This screw keeps a handwheel on the end of its spindle. The wheel's hub has a flat top, which is the datum, and a square hole 14.1 mm wide, 19.9 mm across its corners. The spindle's end lies 1 mm below the hub's top and is tapped M10 x 1.5, with full thread for 21 mm.

Torque goes through the square, so the screw only clamps the hub on its shoulder. It must stay tight although the wheel is turned hard both ways, and it must hold when somebody lifts the 26 kg press by the wheel. It will be tightened to 15 N m with locking compound.

It is the highest point of the machine, where hands pass all day, so no sharp top edges. An ordinary spanner should fit. Quantity 1,000 a year, used indoors.

A stock M10 screw has a head 16 mm across flats, which would leave the corners of the square hole open and bear on a narrow edge. This one is made with a 22 mm hexagon, which covers the 19.9 mm corners without a washer.

It is turned from hexagon bar, so the flats need no milling. Free-cutting steel is enough: 15 N m clamps with about 15 / (0.2 x 0.010) = 7.5 kN, or 157 MPa in the 7.8 mm undercut. Lifting the press adds only 260 N. The screw is blackened.

The head is 11 mm high and its top is domed by 2 mm, which blunts its corners. The dome alone does not meet the need for no sharp top edges, as it meets the six flats at about 105 degrees. These six edges are therefore rounded to 0.5 mm, by hand, before blackening. Below it a 3 mm undercut lets the thread finish short of the head, so the head seats flat. The shank is 18 mm long. It reaches 17 mm into the spindle and stops 4 mm before the full thread ends, so it cannot bottom. Its end is chamfered 1 mm.

The part in FreeCAD (millimetres):

```python
"""Wheel screw."""

import math

import FreeCAD as App
import Part
from FreeCAD import Vector

CHAMFER = 1
HEAD_AF = 22
HEAD_CORNER = 13
HEAD_H = 11
HEAD_DOME = 2
EDGE_R = 0.5  # where the dome meets the flats
SHANK_D = 10
SHANK_L = 18
UNDERCUT_D = 7.8
UNDERCUT_W = 3

r = SHANK_D / 2
dome_r = (HEAD_CORNER**2 + HEAD_DOME**2) / (2 * HEAD_DOME)

tip = Part.makeCone(r - CHAMFER, r, CHAMFER, Vector(0, 0, -SHANK_L))
shank = Part.makeCylinder(r, SHANK_L - CHAMFER - UNDERCUT_W, Vector(0, 0, CHAMFER - SHANK_L))
undercut = Part.makeCylinder(UNDERCUT_D / 2, UNDERCUT_W, Vector(0, 0, -UNDERCUT_W))

corner_r = HEAD_AF / 2 / math.cos(math.radians(30))
corners = [
    Vector(corner_r * math.cos(math.radians(a)), corner_r * math.sin(math.radians(a)), 0)
    for a in range(0, 360, 60)
]
hexagon = Part.Face(Part.makePolygon(corners + corners[:1])).extrude(Vector(0, 0, SHANK_L))

# The head, left long above, is domed by a ball that lies on its side, so that its seam is clear of the rounded edges
ball = Part.makeSphere(dome_r, Vector(0, 0, HEAD_H - dome_r), Vector(0, -1, 0))
head = hexagon.common(ball).Solids[0]
dome = max(head.Faces, key=lambda f: f.CenterOfMass.z)
head = head.makeFillet(EDGE_R, dome.Edges)

result = head.multiFuse([undercut, shank, tip]).removeSplitter()
Part.show(result)
```
